The right-hand leaf of a double door on a roadside electrical cabinet opens first and must hold the other leaf shut. x counts from the cabinet's middle toward this leaf's hinges, depth inward from the end plane, height from the base.

- Hinges: pin axis at x 1,046, depth 9; two fixed leaves, each 127 mm long, centred at heights 146 and 1,063.
- Room: x −29 to 1,057, heights 30 to 1,183, depth to 34.
- Other leaf: a lap from x −29 to −6, heights 60 to 1,150, with its face at depth 25, to be trapped.
- Roof catch: a toe at x 520, depths 12.5 to 32.5, top at height 1,169, to be trapped by the shut door.
- Lock boss: 31.75 mm round, at x 44, height 1,116.
- Locked, it withstands a 670 N pull at a corner.
- Outdoors; 1,500 a year.

A pan of 3.04 mm mild steel, 1,079 × 1,140 mm, fills the opening with a few millimetres of play. Its flanges give the edges their stiffness against prying; the 670 N pull is still to be tested.

Three flanges are 28 mm deep, which leaves 6 mm to the back of the room. The top one passes over the roof catch with 3 mm to spare, so the roof can't lift while the door is shut. The seam flange is only 22 mm deep, because the other leaf's lap lies behind it at 25. The door's edge at x −24 covers that lap by 18 mm. The deeper top and bottom flanges pass the lap's ends with 22 mm to spare.

Such a wide flat face would drum and dish, so it is cross-broken to a crown of 4 mm. The blank is laser cut, and a press forms crown and flanges. The hinge-side flange has two gaps of 131 mm for the 127 mm hinge leaves, and a 32 mm hole takes the lock boss.

CAD program (CadQuery, mm):

```python
"""Active fuse door.

The origin is the middle of the leaf's face before crowning: x 515.5, depth 0 and height 605 in the cabinet.
+x points to the hinges, +y inward and +z up.
"""

import cadquery as cq

T = 3.04
BEND = 2 * T  # outside radius of a bend in 11 gauge
WALL_H = 1175
DOOR_X, DOOR_BOTTOM, DOOR_DEPTH, SEAM_DEPTH = 1055, 35, 28, 22
SEAM_X = -24
CROWN = 4  # rise of the cross-break
DOOR_H, DOOR_MID = WALL_H - DOOR_BOTTOM, (WALL_H + DOOR_BOTTOM) / 2
DOOR_W = DOOR_X - SEAM_X
HINGE_L = 127
HINGE_H = (146, 1063)
HEAD_X = 44
HEAD_H = 1116
BOSS_D = 31.75

half_w, half_h = DOOR_W / 2, DOOR_H / 2
door_x = DOOR_X - half_w


def channel(plane, half, left, right, reach):
    """A folded sheet with a flange at each side, extruded by reach both ways."""
    return (
        cq.Workplane(plane)
        .moveTo(-half, left)
        .lineTo(-half, BEND)
        .tangentArcPoint((BEND, -BEND))
        .lineTo(half - BEND, 0)
        .tangentArcPoint((BEND, BEND))
        .lineTo(half, right)
        .lineTo(half - T, right)
        .lineTo(half - T, BEND)
        .tangentArcPoint((-T, -T))
        .lineTo(BEND - half, T)
        .tangentArcPoint((-T, T))
        .lineTo(T - half, left)
        .close()
        .extrude(reach, both=True)
    )


def cross_break(y):
    """A shallow pyramid on the flat of the door, with its base at y."""
    def ridge(plane, half, reach):
        points = [(-half, y), (half, y), (0, y - CROWN)]
        return cq.Workplane(plane).polyline(points).close().extrude(reach, both=True)

    return ridge("XY", half_w - BEND, half_h).intersect(ridge("ZY", half_h - BEND, half_w))


leaf = channel("XY", half_w, SEAM_DEPTH, DOOR_DEPTH, half_h - BEND)
leaf = leaf.union(channel("ZY", half_h, DOOR_DEPTH, DOOR_DEPTH, half_w - BEND))
leaf = leaf.union(cross_break(0)).cut(cross_break(T))

hinge_notches = (
    cq.Workplane("YZ", origin=(half_w - T, 0, 0))
    .pushPoints([((BEND + DOOR_DEPTH) / 2, h - DOOR_MID) for h in HINGE_H])
    .rect(DOOR_DEPTH - BEND, HINGE_L + 4)
    .extrude(T)
)
leaf = leaf.cut(hinge_notches)

boss_hole = (
    cq.Workplane("XZ", origin=(0, -CROWN, 0))
    .center(HEAD_X - door_x, HEAD_H - DOOR_MID)
    .circle((BOSS_D + 0.25) / 2)
    .extrude(-(CROWN + T))
)
leaf = leaf.cut(boss_hole)

result = leaf
```
